Design the cover for a motor's terminal box. It is taken off whenever the motor is rewired, on hire sites, and must seal to IP65 each time.

Datum: centre of the box's top. The box is 65 square with 3 mm corner radii. M3 threads sit at the corners of a 56 mm square. Inside them a metal lip stands 1.2 mm above the gasket's seat, and the cover rests on it. The gasket, 1.5 thick when free, is squeezed by 0.3 and pushes back with up to 4 N per mm of edge.

Nothing may stand proud to catch on straps or tools. There is 15 mm of room above the lip. Expect 117 °C. 400 a year.

Between two screws the gasket tries to lift the edge, so stiffness sets the thickness. Counting a strip 10 mm wide over the 56 mm span, 4 N/mm bows a 4 mm aluminium plate by 5 × 4 × 56⁴ / (384 × 70,000 × 53) = 0.14 mm. About half of the 0.3 squeeze remains. Under the same push a 3 mm plate would bow 0.33, more than the whole squeeze.

The plate is flat, so it is laser-cut from 5052-H32 with no tooling. It follows the box, 65 square with 3 mm corners, and leaves no ledge.

The four holes are 3.4, countersunk to 6.8 at 90°, so the M3 heads lie flush. The countersinks go 1.7 deep and leave 2.3 mm of plate under them.

The part in CadQuery (millimetres):

```python
"""Lid. The origin is the middle of its underside, which rests on the lip, 1.2 above the gasket's seat on the box's top; z points up, out of the box."""

import cadquery as cq

CLEAR = {3: 3.4, 4: 4.5, 5: 5.5}
SINK_D = 6.8  # countersink for ISO 10642 M3
BOX_W = 65
BOX_CORNER_R = 3
LID_T = 4
LID_SCREW_PITCH = 56

lid = (
    cq.Workplane("XY")
    .box(BOX_W, BOX_W, LID_T, centered=(True, True, False))
    .edges("|Z")
    .fillet(BOX_CORNER_R)
    .faces(">Z")
    .workplane(origin=(0, 0, LID_T))
    .rarray(LID_SCREW_PITCH, LID_SCREW_PITCH, 2, 2)
    .cskHole(CLEAR[3], SINK_D, 90)
)

result = lid
```
